A sprung wheel arm on a small tracked robot rocks through 25° on a fixed steel journal. This part is the bearing between them.

- The arm is aluminium, 4 mm thick, with a reamed 10 mm hole. The part is fixed in it and enters from the outer face.
- The journal is 7.93 mm in diameter and 12.2 mm long, between a 16 mm foot on the inner side and a 12 mm washer on the outer. A groove round its middle, 3 mm wide and 7.2 mm in diameter, is packed with grease.
- The arm itself must touch neither foot nor washer; its inner face is 0.5 mm from the foot.
- Load at full spring travel: 75 N across the journal together with a tilting moment of 0.9 N m, because the wheel hangs outboard.
- Grease at assembly, then dust and no attention between overhauls.
- 4,000 a year.

Tilting governs here, not the direct load. Of a length of 12 mm, the journal's groove leaves 9 mm to bear. With a bore of 8 mm, 75 N gives 75 / (8 x 9) = 1.0 MPa, while 0.9 N m adds 6 x 900 x 12 / (8 x (12³ - 3³)) = 4.8 MPa at the ends. Phosphor bronze on greased steel carries that easily at such slow rocking. A bearing only as long as the arm is thick would see nine times the edge pressure, so most of the length stands outside the arm.

It is turned from bar. The seat is 10.04 mm for a press fit, with a tapered tip to start it. Behind it a 12 mm body forms a shoulder that stops against the arm and a thrust face as wide as the washer. The inner end stands 0.4 mm proud, so bronze rubs on the foot and the arm doesn't. The 12.2 mm journal leaves 0.2 mm of end play. Seat and bore are cut in one chucking, which keeps them concentric.

The part in OpenSCAD (millimetres):

```openscad
// Pivot bush. z = 0 is the shoulder that is pressed against the arm's outer face

$fn = 96;

MOUTH = 0.2;
ARM_T = 4;
BUSH_D = 10;
BUSH_BORE = 8;
BUSH_L = 12;
BUSH_BODY_D = 12;
BUSH_PROUD = 0.4;
BUSH_PRESS = 0.04;
BUSH_SEAT_L = ARM_T + BUSH_PROUD;

seat = BUSH_D + BUSH_PRESS;
body = BUSH_SEAT_L - BUSH_L;

// Revolves an outline of [diameter, height] about z.
module turned(outline) {
    rotate_extrude()
        polygon([for (p = outline) [p[0] / 2, p[1]]]);
}

turned([
    [BUSH_BORE, body],
    [BUSH_BODY_D, body],
    [BUSH_BODY_D, 0],
    [seat, 0],
    [seat, BUSH_SEAT_L - 0.6],
    [BUSH_D - 0.4, BUSH_SEAT_L],
    [BUSH_BORE + 2 * MOUTH, BUSH_SEAT_L],
    [BUSH_BORE, BUSH_SEAT_L - MOUTH]
]);
```
